- Joins a drone's leg to the middle of its tubular skid, from inside the skid.
- Datum: skid axis, at the leg.
- Skid: carbon tube, 28 outside, 26 inside, 504 long. The core is pushed in from one end and bonded.
- Leg: a metal peg, 15.9 across, comes in square to the skid's axis through a hole in the tube's upper wall. It ends 9.5 beyond the axis and is bonded.
- Load: a hard landing on the skid's end, 303 N at 252 from the peg, gives 76 N m between peg and tube.
- Wet grass and grit outside; the tube's ends are capped.
- 60 a year, two per aircraft.

A thin carbon tube can't hold a peg by one hole in its wall; 76 N m would crush the edge. The core spreads that moment along the bore.

It is turned from 6061 bar to 25.7 mm, which leaves 0.15 mm for glue all round, and is 44 mm long. Against the tube the peak pressure is 6 × 76,000 / (25.7 × 44²) = 9 MPa. The 16 mm cross hole holds the peg over 22 mm, at 6 × 76,000 / (15.9 × 22.3²) = 58 MPa, which aluminium bears easily.

Both ends are hollowed 20 mm wide and 10 mm deep to save weight. That leaves 24 mm solid in the middle, with 4 mm on each side of the cross hole. Chamfers of 0.5 mm help it into the tube.

CAD program (build123d, mm):

```python
"""Skid core. It is bonded in the middle of the skid, and takes the leg's peg across its axis. Here the skid's axis is z, and the peg lies along y."""

from build123d import *

GLUE = 0.15  # bond line
LEAD_IN = 0.5
TUBE_D = 28
TUBE_WALL = 1
BORE_FIT = TUBE_D - 2 * TUBE_WALL - 2 * GLUE
PEG_D = 16
CORE_L, CORE_HOLLOW = 44, (20, 10)
FLIP = Rot(180, 0, 0)

with BuildPart() as core:
    Cylinder(BORE_FIT / 2, CORE_L)
    chamfer(core.edges().filter_by(GeomType.CIRCLE), LEAD_IN)
    with Locations(Pos(0, 0, CORE_L / 2), FLIP * Pos(0, 0, CORE_L / 2)):
        Hole(CORE_HOLLOW[0] / 2, CORE_HOLLOW[1])
    Cylinder(PEG_D / 2, TUBE_D, rotation=(90, 0, 0), mode=Mode.SUBTRACT)

result = core.part
```
